On a spraying cart, a wet hose passes through a moving guide on its way to a reel. A tray below it sheds the drips forward, where they can fall through an opening in the deck. Quantity: 150 a year.

Datum: midway between two M5 nuts in a level shelf, at its top face.
- The nuts lie 125 mm to each side. The shelf runs from 22 mm behind them to 15 mm ahead.
- Side walls stand 142 mm left and right. A bearing on the left one reaches down to 4 mm above the shelf, and less than 19 mm to the rear.
- The guide sweeps most of the width. Its lowest edge passes 10.5 mm above the shelf; behind 57 mm to the rear it hangs lower than the shelf.
- The deck's opening is 250 mm wide, midway between the walls. It starts 35 mm ahead and ends 605 mm ahead, 174 mm down.
- Load: water, spray and fertiliser only.

The tray stays wet with fertiliser and is level over the shelf, so some liquid will stand there. Stainless 304 takes that without a coating that grit from the hose would scratch.

Headroom sets the thickness and form. A 1.5 mm sheet on the shelf leaves 9 mm under the moving guide and 2.5 mm under the bearing. The front lip is folded down, 31 mm deep, and gives the water an edge to fall from. The rear lip is folded up, to only 6 mm above the sheet; that leaves 3 mm under the moving guide, and it stands behind the bearing. Both lips keep the end edges straight. They don't stiffen the sheet's reach of 190 mm beyond the shelf, but plain 1.5 mm sheet sags only about 0.5 mm there under its own weight. The front lip is 205 mm ahead of the screws, well inside the deck's opening lengthwise.

A level tray with both end lips folded down would be as open to the rear as to the front, and what left by the rear would land on the deck. So the sheet is bent down by 3 degrees along a line 18 mm ahead of the screws, just clear of the shelf, which lowers the front edge by 10 mm, and the rear lip holds back what stands on the level part. A front lip of the full width would also drop water on the deck, from its outer 16 mm at each end, beside the opening. Its lower corners are therefore cut off at 45 degrees, 25 mm each way, so that water runs inward along the cuts and falls from a lower edge 232 mm wide, 9 mm inside the opening at each end. The side edges stay open, since the bearing leaves no room for a lip on the left; a little of what stands on the level part can still creep over them onto the deck.

The rear lip stands 37 mm behind the screws, clear of the guide's low part at 57 mm. At 282 mm wide the tray has 1 mm to each side wall. Two 5.5 mm holes take the screws. It is laser-cut and folded three times.

The model, in CadQuery:

```python
"""Drip tray.

The origin is the middle of the rear lip's back, level with the sheet's top face: 37 mm behind the brief's datum and 1.5 mm above it.
x runs to the right, y ahead and z up. TRAY_Y and TRAY_SCREWS count y from the rear edge of the cart's deck.
"""

import cadquery as cq

SKIN = 1.5
CLEAR = {3: 3.4, 4: 4.5, 5: 5.5, 6: 6.6, 8: 9, 10: 11, 14: 15.5}  # clearance holes
CHEEK_X = 142
TRAY_W = 2 * CHEEK_X - 2
TRAY_Y = (58, 300)
TRAY_LIP, TRAY_REAR_LIP = 31, 6  # the front one hangs from its edge, the rear one stands above the sheet
TRAY_BEND, TRAY_FALL = 18, 10  # the sheet bends down so far ahead of the screws, and drops by so much to its front edge
TRAY_CUT = 25  # off the front lip's lower corners, so that water falls inside the deck's opening
TRAY_SCREWS = [(-125, 95), (125, 95)]


def rel(points, origin):
    """Points of the cart's layout, measured from a piece's own origin."""
    return [tuple(a - b for a, b in zip(p, origin)) for p in points]


def mitre(corner, before, after, t):
    """The corner of two edges with these normals, once both are moved by t."""
    return corner + (before + after) * (t / (1 + before.dot(after)))


def folded(points, t):
    """Section of a folded sheet that lies to the left of the points; the inside radius is one thickness."""
    face = [cq.Vector(*p) for p in points]
    ways = [(b - a).normalized() for a, b in zip(face, face[1:])]
    lefts = [cq.Vector(-w.y, w.x) for w in ways]
    back = [face[0] + lefts[0] * t, *[mitre(p, m, n, t) for p, m, n in zip(face[1:], lefts, lefts[1:])], face[-1] + lefts[-1] * t]
    sketch = cq.Sketch().polygon([*face, *back[::-1], face[0]])
    for k in range(1, len(face) - 1):
        inner, outer = (back[k], face[k]) if ways[k - 1].cross(ways[k]).z > 0 else (face[k], back[k])
        for corner, radius in ((inner, t), (outer, 2 * t)):
            sketch = sketch.reset().vertices(cq.selectors.NearestToPointSelector(corner.toTuple())).fillet(radius)
    return sketch.reset()


length = TRAY_Y[1] - TRAY_Y[0]
bend = TRAY_SCREWS[0][1] - TRAY_Y[0] + TRAY_BEND
section = [(length, -TRAY_FALL - TRAY_LIP), (length, -TRAY_FALL), (bend, 0), (SKIN, 0), (SKIN, TRAY_REAR_LIP)]  # the front lip hangs plumb

result = (
    cq.Workplane("YZ")
    .placeSketch(folded(section, SKIN))
    .extrude(TRAY_W / 2, both=True)
    .edges("|Y")
    .edges("<Z")
    .chamfer(TRAY_CUT)  # the front lip's lower corners
    .copyWorkplane(cq.Workplane("XY"))
    .pushPoints(rel(TRAY_SCREWS, (0, TRAY_Y[0])))
    .hole(CLEAR[5])
)
```
